Along the outside of each track of a small field robot runs a rail that carries the track's side plate and, at its rear, an upright post. Take distances rearward from the front face of the front crossmember. The plate lies against the rail's inner face, with captive M5 nuts at -8, 115, 225 and 282 mm, 10 mm below the crossmembers' undersides; their screws can only be driven from outside. The crossmembers are 20 mm wide, sit on top at 10 and 265 mm, and are held by M5 corner brackets. The post, 20 mm square, has its front face at 490 mm and is bracketed above and below the rail. A person lifting at the post puts 90 N on it. The rail has 30 mm of room outboard of the plate, works in rain and mud, and is needed twice a year.

Brackets above and below and a plate at the side call for fastening on several faces, so this is slotted 20 x 20 mm profile in 6063-T6. It is 20 mm wide in the 30 mm available, and its middle falls on the plate's nut line.

It is 510 mm long, from -20 mm, just ahead of the first plate screw, to 490 mm, where its sawn end butts against the post. The four plate holes therefore lie 12, 135, 245 and 302 mm from the front end.

Each hole is 5.5 mm, with a 10.5 mm counterbore 6 mm deep. The screw head then bears on the solid core instead of the thin slot lips, and a 5 mm high cap head ends 1 mm below the surface.

Lifting bends the rail most at the last plate screw: 90 N x 0.218 m = 20 N m, or about 28 MPa. Saw, counterbore and drill are all it needs; the end edges are broken.

CAD program (CadQuery, mm):

```python
"""Outer rail. z runs rearward from its front end, which lies 20 mm ahead of the front crossmember's front face; +y points outboard."""

import cadquery as cq

CLEAR = {3: 3.4, 4: 4.5, 5: 5.5, 6: 6.6}  # clearance holes of ISO metric threads, by thread size
PROFILE, PROFILE_R, CORE_D = 20, 1, 4.2
SLOT_W, SLOT_LIP, SLOT_ROOM, SLOT_DEEP, SLOT_FLOOR = 6.2, 1.6, 11.5, 6, 5.9
HALF = PROFILE / 2
SLOT_HALF = [(HALF, SLOT_W / 2), (HALF - SLOT_LIP, SLOT_W / 2), (HALF - SLOT_LIP, SLOT_ROOM / 2), (HALF - SLOT_DEEP + (SLOT_ROOM - SLOT_FLOOR) / 2, SLOT_ROOM / 2),
             (HALF - SLOT_DEEP, SLOT_FLOOR / 2)]
RAIL_FRONT = -20
OUTER_RAIL_L = 510
SINK_D = 10.5
PLATE_SCREWS = (-8, 115, 225, 282)  # they are driven from outside, through the rails

PLATE_HOLES = [y - RAIL_FRONT for y in PLATE_SCREWS]

slot = (
    cq.Workplane("XY")
    .polyline(SLOT_HALF + [(x, -y) for x, y in SLOT_HALF[::-1]])
    .close()
    .extrude(OUTER_RAIL_L)
)

bar = cq.Workplane("XY").rect(PROFILE, PROFILE).extrude(OUTER_RAIL_L).edges("|Z").fillet(PROFILE_R)
for angle in (0, 90, 180, 270):
    bar = bar.cut(slot.rotate((0, 0, 0), (0, 0, 1), angle))
bar = bar.cut(cq.Workplane("XY").circle(CORE_D / 2).extrude(OUTER_RAIL_L))

result = (
    bar.copyWorkplane(cq.Workplane("ZX", origin=(0, HALF, 0)))
    .pushPoints([(z, 0) for z in PLATE_HOLES])
    .cboreHole(CLEAR[5], SINK_D, SLOT_DEEP)
)
```
